Two brass bushes face each other on one axis in a servo, with 5.2 mm between their flanges. Each has a 2.0 mm bore and is 2.6 mm long with its flange. Your pinion turns between them, so it needs a shaft or a pin of some kind.

Measure from the lower flange. A steel wheel with a 2 mm thick hub is pressed onto the pinion's lower end and drives it with up to 0.34 N·m at stall, at about 800 rpm when running free. The hub stays soft, and its hole will be cut to suit. The pinion drives a wheel of 49 teeth, module 0.3, 20°, shift -0.45, at 9.0 mm centres, with teeth from 2.7 to 4.9 mm.

Allow some end float. The shop grinds outside diameters well but cannot hone bores under 3 mm. Yearly need: 50,000.

A pinion on a separate pin is the first idea, and it fails on size. The centres call for 11 teeth at module 0.3, whose root circle is 2.82 mm. A bore for a 2 mm pin would leave 0.4 mm under the teeth, at a mesh that carries up to 0.34 N·m. So pinion and shaft are one solid piece.

That also suits the shop, since the running surfaces become outside diameters. Both journals are ground to 1.98 mm and turn in the bushes. The toothed body is 4.9 mm long between flanges 5.2 mm apart, which leaves 0.3 mm of float.

Over its lowest 2 mm, the teeth are topped from 4.08 to 3.7 mm. This end presses into a toothed hole in the hub, so the torque passes through teeth and not through friction alone.

The piece is turned from 16MnCr5, hobbed and case-hardened. The soft hub yields to it as the two are pressed together.

The part in CadQuery (millimetres):

```python
"""Second pinion. Z is its axis and points up; the face of the lower bush's flange is at Z = 10.2."""

import math
import cadquery as cq

LEAD_IN = 0.3
PRESSURE_ANGLE = 20
SHIFT, TOPPING = 0.45, 0.15  # pinions are shifted out and topped to a land of 0.35 to 0.5 modules; wheels are shifted in
FAST_THINNING = 0.03
PINION_2 = (0.3, 11, SHIFT, TOPPING, FAST_THINNING)  # module, teeth, shift and topping in modules, thinning in mm
HUB_2_Z = (10.35, 12.35)
PINION_2_Z = (10.35, 15.25)
SPIGOT_2_D = 3.7
PIN_D = 2
ARBOR_D, ARBOR_Z = PIN_D - 0.02, (7.9, 17.8)  # the second pinion is solid, and runs on journals of its own


def polar(r, angle):
    return r * math.cos(angle), r * math.sin(angle)


def tip_d(gear):
    module, teeth, shift, topping, _ = gear
    return module * (teeth + 2 + 2 * (shift - topping))


def root_d(gear):
    module, teeth, shift, _, _ = gear
    return module * (teeth - 2.5 + 2 * shift)


def flank(gear, tip):
    """Radius and half angle of a tooth at five steps up its involute, from where its root fillet ends."""
    module, teeth, shift, _, thinning = gear
    alpha = math.radians(PRESSURE_ANGLE)
    base = module * teeth / 2 * math.cos(alpha)
    half = (module * (math.pi / 2 + 2 * shift * math.tan(alpha)) - thinning) / (module * teeth) + math.tan(alpha) - alpha
    low, high = (math.sqrt(max((d / 2 / base) ** 2 - 1, 0)) for d in (root_d(gear) + module, tip))
    rolls = [low + (high - low) * k / 4 for k in range(5)]
    return [(base * math.hypot(1, t), half - t + math.atan(t)) for t in rolls]


def toothed(gear, tip, z):
    """The outline of a spur gear with fully rounded roots, with a tooth on +X."""
    teeth = gear[1]
    steps, root, pitch = flank(gear, tip), root_d(gear) / 2, 2 * math.pi / teeth
    (start, foot), top = steps[0], steps[-1][0]
    outline = cq.Workplane("XY", origin=(0, 0, z)).moveTo(*polar(start, -foot))
    for a in (k * pitch for k in range(teeth)):
        up = [polar(r, a - half) for r, half in steps]
        down = [polar(r, a + half) for r, half in reversed(steps)]
        outline = (
            outline
            .threePointArc(up[1], up[2])
            .threePointArc(up[3], up[4])
            .threePointArc(polar(top, a), down[0])
            .threePointArc(down[1], down[2])
            .threePointArc(down[3], down[4])
            .threePointArc(polar(root, a + pitch / 2), polar(start, a + pitch - foot))
        )
    return outline.close()


def tooth_gaps(gear, span):
    """The tooth gaps to take out of the blank between two heights."""
    tip = tip_d(gear) + 0.1 * gear[0]
    return toothed(gear, tip, span[0]).moveTo(0, 0).circle(tip / 2 + 0.5).extrude(span[1] - span[0])


def turned(profile):
    """Revolves a list of (diameter, z) about Z."""
    return cq.Workplane("XZ").polyline([(d / 2, z) for d, z in profile]).close().revolve(360, (0, 0, 0), (0, 1, 0))


def pinion_profile(gear, span, d, seat):
    """A pinion's blank: full size where it meshes, topped to the spigot where its wheel sits."""
    tip = tip_d(gear)
    return [(d - 0.3, span[0]), (d, span[0] + 0.15), (d, seat[1]), (tip, seat[1]), (tip, span[1])]


def journal_profile(d, end, shoulder):
    """One of the second pinion's journals, from its chamfered end to the teeth."""
    return [(d - 2 * LEAD_IN, end), (d, end + math.copysign(LEAD_IN, shoulder - end)), (d, shoulder)]


lower, upper = (journal_profile(ARBOR_D, end, shoulder) for end, shoulder in zip(ARBOR_Z, PINION_2_Z))
blank = turned([(0, ARBOR_Z[0]), *lower, *pinion_profile(PINION_2, PINION_2_Z, SPIGOT_2_D, HUB_2_Z), *upper[::-1], (0, ARBOR_Z[1])])

result = blank.cut(tooth_gaps(PINION_2, PINION_2_Z))
```
